- Corner upright of the welded cabinet stand under a robot arm.
- Datum: its lower end, which stands on a steel plate 15 mm thick. A 60 × 60 mm steel pad is welded on top, with its underside at 530 mm.
- Horizontal rails of 50 × 50 mm square tube meet two neighbouring sides, with their centres at 25 and 505 mm. The rails' outer faces must run flush with the post's.
- Two steel strips, 6 mm thick, are welded to it for panels. They begin 8 mm in from the outside.
- Worst load in an emergency stop: 3 kN along the post, plus knocks from trolleys.
- Dry halls; it is painted or coated together with the frame.
- 2,000 a year.

The neighbours fix the length at 530 mm and ask for flush faces, so I take the rails' own section: 50 × 50 mm square tube. S235 welds readily and is sold in this size.

The wall is 3 mm. That leaves about 540 mm² of steel, and 3,000 / 540 = 5.6 MPa, so strength does not decide. The wall has to take the weld seams of rails, pads and strips, and trolley knocks. A closed section also resists twisting when a stop racks the frame.

The post needs only two square saw cuts. It has no holes: everything on it is welded, and the threads sit in the pads and strips. Both ends are shut by the plate below and the pad above, so no caps are needed. The pads are better faced after welding than the posts cut to a fine tolerance.

The part in FreeCAD (millimetres):

```python
"""Frame post. z = 0 is the middle of its length, 265 mm above the lower end."""

import FreeCAD as App
import Part
from FreeCAD import Vector

TUBE = 50
TUBE_WALL = 3
FRAME_Z = (107, 637)


def centred(width, height, length, r):
    box = Part.makeBox(width, height, length, Vector(-width / 2, -height / 2, -length / 2))
    corners = [
        e
        for e in box.Edges
        if abs(e.Vertexes[0].X - e.Vertexes[1].X) < 1e-6
        and abs(e.Vertexes[0].Y - e.Vertexes[1].Y) < 1e-6
    ]
    return box.makeFillet(r, corners)


side = TUBE
wall = TUBE_WALL
length = FRAME_Z[1] - FRAME_Z[0]

tube = centred(side, side, length, 2 * wall)
tube = tube.cut(centred(side - 2 * wall, side - 2 * wall, length, wall))

result = tube
Part.show(result)
```
